A low indoor robot rolls on small swivel castors, and this part holds one of the front ones to its 3 mm floor pan. Take the swivel axis and the pan's top face as datum. The castor's square plate has holes at ±24 mm both ways, and a closed, flat-topped cup, 103 mm across, covers the castor and lies between its plate and your part, with its top 40 mm above the pan and its top edge rounded to a 7 mm radius. The pan has 5.5 mm holes at ±69 mm across and ±11 mm along. All M5 screws are driven from below, and nobody can reach in from above.

If someone steps on the robot's nose, the wheel pushes up with 400 N, 23 mm off the axis in any direction. Electronics hang 60 mm above the pan, but from 50 mm off the axis towards the robot's middle a steel shelf hangs only 49 mm above it. Floors are mopped, and we need 100 a year.

The part has to bridge a 103 mm cup and land on both sides of it, so a hat section fits: one 3 mm mild steel blank, laser-cut and bent four times, then zinc plated against mop water. It is 104 mm wide inside, which leaves 0.5 mm each side of the cup, and its top rests on the cup at 40 mm.

Since only the underside can be reached, all eight holes are 6.4 mm for clinched M5 nuts. The top is 64 mm long to surround the castor's hole square. Legs and feet narrow to 40 mm, which still holds two nuts 22 mm apart.

With the wheel trailing towards one leg, that leg takes 200 + 400 × 23 / 107 = 286 N. At the line of castor nuts, 29.5 mm in from the leg, 51 mm of sheet is left between the holes, and the stress is about 110 MPa. S235 carries that with a factor of two.

The part in FreeCAD (millimetres):

```python
"""Castor bracket. The swivel axis is x = y = 0; z = 0 is the ground under the wheel, so the pan's top face (FLOOR) lies at z = 33."""

import FreeCAD as App
import Part
from FreeCAD import Vector

SIDES = (-1, 1)  # left, right
BEND_R = {2: 2, 3: 4}  # inside bend radius by sheet thickness
SHEET = 3
THIN = 2
CLINCH_HOLE = 6.4
PAN_Z = 30
FLOOR = PAN_Z + SHEET
CASTOR_H = 71
CASTOR_PLATE = 60
CASTOR_HOLES = 48
CASTOR_SEAT = CASTOR_H + THIN
HAT_HALF, HAT_END, HAT_SCREWS = 52, 78, (138, 22)


def grid(size, at=(0, 0)):
    """The four corners of a rectangle."""
    return [(at[0] + i * size[0] / 2, at[1] + k * size[1] / 2) for i in SIDES for k in SIDES]


def symmetric(half):
    """A whole outline from its right half."""
    return [*half, *[(-x, y) for x, y in reversed(half)]]


def polygon(points):
    """A face from its corner points."""
    return Part.Face(Part.makePolygon([*points, points[0]]))


def round_bends(shape, corners, radius):
    """Fillet the edges along y that pass through the corners (x, z)."""
    middles = [Vector(x, 0, z) for x, z in corners]
    edges = [e for e in shape.Edges if any(e.CenterOfMass.distanceToPoint(m) < 0.01 for m in middles)]
    return shape.makeFillet(radius, edges)


def hat(half, end, under, width, t=SHEET):
    """A hat section on the pan, by its inside sizes, reaching width to each side of y = 0."""
    lower = symmetric([(end, FLOOR), (half, FLOOR), (half, under)])
    upper = symmetric([(end, FLOOR + t), (half + t, FLOOR + t), (half + t, under + t)])
    section = polygon([Vector(x, -width, z) for x, z in [*lower, *reversed(upper)]])
    sheet = section.extrude(Vector(0, 2 * width, 0))
    sheet = round_bends(sheet, symmetric([(half + t, FLOOR + t), (half, under)]), BEND_R[t])
    return round_bends(sheet, symmetric([(half, FLOOR), (half + t, under + t)]), BEND_R[t] + t)


def cut_clinch_holes(shape, points, z=FLOOR):
    return shape.cut([Part.makeCylinder(CLINCH_HOLE / 2, SHEET, Vector(x, y, z)) for x, y in points])


bracket = hat(HAT_HALF, HAT_END, CASTOR_SEAT, CASTOR_PLATE)
outline = symmetric([(31, -32), (41, -20), (HAT_END + 1, -20), (HAT_END + 1, 20), (41, 20), (31, 32)])
blank = polygon([Vector(x, y, 0) for x, y in outline]).extrude(Vector(0, 0, 2 * CASTOR_H))
bracket = bracket.common(blank)
bracket = cut_clinch_holes(bracket, grid(HAT_SCREWS))
bracket = cut_clinch_holes(bracket, grid((CASTOR_HOLES, CASTOR_HOLES)), CASTOR_SEAT)

result = bracket.removeSplitter()
Part.show(result)
```
